A hollow elbow leads a servo motor's supply from the flat top of its housing to a power socket that faces sideways. On the motor's top, 58 mm wide and measured from the elbow's middle, are M5 threads at (±21.5, ±21.5) mm, a 15 mm round plug that rises 14 mm, and an earth screw 15.5 mm towards the socket's side. The socket has a flange about 50 mm square, M4 screws at ±21.5 mm along the motor and ±21 mm in height, and contacts that need an opening of 17 x 34 mm. Three phase leads, an earth lead and two brake leads must bend inside. The elbow may rise 80 mm; it has to be earthed through its fastening to the motor, keep out water jets and survive knocks. Its outside is painted. Yearly need: 2,000.

The screws shape the outside. The back is round, about 23.5 mm in radius, and clears the two rear screw heads. Towards the socket the body narrows to a neck 26 mm wide, so the front two can be reached from above, behind the plate. The socket's plate is 6 mm thick with a lobe around each M4 thread. Its middle stands 44.5 mm up, and its top is at 70.5 mm.

Inside, the elbow is one open room, so the leads rise from the plug and turn to the window in a wide bend. Its side and back walls are 3 to 6 mm thick. The thinnest wall, 2.2 mm, is in front between foot and plate; a die casting still fills it, and the plate stands out 7 mm beyond it and shields it from knocks.

Paint would insulate the joint. Two of the foot's screw seats are therefore spot-faced to 11 mm, 0.2 mm deep, and left bare for serrated washers.

A380 die casting suits the thin hollow shape. One slide forms the plate and window; foot and plate are milled flat for their gaskets.

The part in CadQuery (millimetres):

```python
"""Connector elbow."""

from math import cos, radians, sin
import cadquery as cq

DRAFT = 1  # degrees, outside of castings
CORE_DRAFT = 2  # degrees, edge of the foot
DIE_STOCK = 0.5
DIE_RADIUS = 1
CLEAR = {3: 3.4, 4: 4.5, 5: 5.5, 6: 6.6}


def corners(x, y):
    return [(x, y), (-x, y), (-x, -y), (x, -y)]


ELBOW_FOOT = 7
ELBOW_SCREW = 21.5
ELBOW_LOBE_R = 7
ELBOW_WALL = 3.5
ELBOW_SCREWS = corners(ELBOW_SCREW, ELBOW_SCREW)
ELBOW_WAIST, ELBOW_TOP = 23.5, 67.5
PLATE_BACK, PLATE_FACE, PLATE_SIDE, PLATE_UP, PLATE_LOBE_R = 27.5, 33.5, 52, 44.5, 5
SOCKET_SCREWS, WINDOW = corners(21.5, 21), (17, 34)
BOND_SPOT = 11
SPOT_DEPTH = 0.2
BOND_SCREWS = ELBOW_SCREWS[2:]


def lobed_outline(half, screws, radius):
    """A lobe round each screw, and sides that stand back between them."""
    x, y = screws[0]
    return (
        cq.Sketch()
        .rect(2 * half, 2 * y)
        .rect(2 * x, 2 * half)
        .push(screws)
        .circle(radius)
        .reset()
        .clean()
        .vertices()
        .filter(lambda v: abs(max(abs(v.X), abs(v.Y)) - half) < 0.01)
        .fillet(3)
        .reset()
    )


def foot_outline():
    return lobed_outline(ELBOW_SCREW + ELBOW_LOBE_R - 1.5, ELBOW_SCREWS, ELBOW_LOBE_R)


def plate_outline(inset=0):
    """The socket's plate: a lobe round each screw, and sides that stand back between them."""
    return lobed_outline(PLATE_SIDE / 2 - 1 - inset, SOCKET_SCREWS, PLATE_LOBE_R - inset)


def elbow_section(height, half, back, neck, inset=0):
    """Round at the back, and narrowing to a neck behind the socket's plate."""
    front = PLATE_BACK + 1 - 1.3 * inset
    return (
        cq.Workplane("XY", origin=(0, 0, height))
        .moveTo(inset - half, 6)
        .threePointArc((0, inset - back), (half - inset, 6))
        .lineTo(neck - inset, front)
        .lineTo(inset - neck, front)
        .close()
        .val()
    )


ELBOW_ROWS = [
    (ELBOW_FOOT - 1, 22.7, 23.5, 13),
    (ELBOW_WAIST - 0.5, 22.5, 23.3, 12.8),
    (ELBOW_WAIST, 22.1, 22.8, 12.4),
    (ELBOW_TOP, 21.3, 14.5, 11.8),
]  # height, half width, back, neck
PLATE_PLANE = cq.Plane(
    origin=(0, PLATE_BACK, PLATE_UP + PLATE_SIDE / 2),
    xDir=(-1, 0, 0),
    normal=(0, cos(radians(DRAFT)), -sin(radians(DRAFT))),
)


def on_plate(depth=PLATE_FACE):
    """A workplane on the middle of the plate that looks out of the socket."""
    return cq.Workplane(cq.Plane(origin=(0, depth, PLATE_UP), xDir=(1, 0, 0), normal=(0, 1, 0)))


def elbow_room():
    low, _, mid, high = ELBOW_ROWS
    sections = [
        elbow_section(-DIE_STOCK, low[1] + 0.2, low[2] + 0.2, low[3] + 0.2, ELBOW_WALL - 0.3),
        elbow_section(*mid, ELBOW_WALL),
        elbow_section(high[0] - ELBOW_WALL, *high[1:], ELBOW_WALL + 0.6),
    ]
    room = cq.Workplane(obj=cq.Solid.makeLoft(sections, True))
    return room.faces(">Z").edges().fillet(DIE_RADIUS)


def elbow_window():
    outline = cq.Sketch().rect(*WINDOW).vertices().fillet(3).reset()
    return (
        cq.Workplane("XZ", origin=(0, PLATE_FACE + 1, PLATE_UP))
        .placeSketch(outline)
        .extrude(PLATE_FACE + 1 - 20, taper=3)
    )


def elbow_casting():
    behind_plate = cq.Workplane(PLATE_PLANE).rect(200, 200).extrude(-100)
    neck = (
        cq.Workplane(obj=cq.Solid.makeLoft([elbow_section(*row) for row in ELBOW_ROWS], True))
        .faces(">Z")
        .edges("not >Y")
        .fillet(2.5)
        .intersect(behind_plate)
    )
    plate = (
        on_plate(PLATE_BACK - 2)
        .placeSketch(plate_outline(-0.1))
        .extrude(PLATE_FACE + DIE_STOCK - PLATE_BACK + 2, taper=1.5)
        .cut(behind_plate)
    )
    foot = (
        cq.Workplane("XY", origin=(0, 0, -DIE_STOCK))
        .placeSketch(foot_outline())
        .extrude(ELBOW_FOOT + DIE_STOCK, taper=CORE_DRAFT)
    )
    return foot.union(neck).union(plate).cut(elbow_room()).cut(elbow_window())


# the foot and the plate's face are machined flat
machined = cq.Workplane("XY", origin=(0, PLATE_FACE - 100, 0)).box(
    200, 100, 100, centered=(True, False, False)
)
foot_top = cq.Workplane("XY", origin=(0, 0, ELBOW_FOOT))

part = (
    elbow_casting()
    .intersect(machined)
    .copyWorkplane(foot_top)
    .pushPoints(ELBOW_SCREWS)
    .hole(CLEAR[5], ELBOW_FOOT)
    .copyWorkplane(foot_top)
    .pushPoints(BOND_SCREWS)
    .hole(BOND_SPOT, SPOT_DEPTH)
    .copyWorkplane(on_plate())
    .pushPoints(SOCKET_SCREWS)
    .hole(4, 8)
)

result = part
```
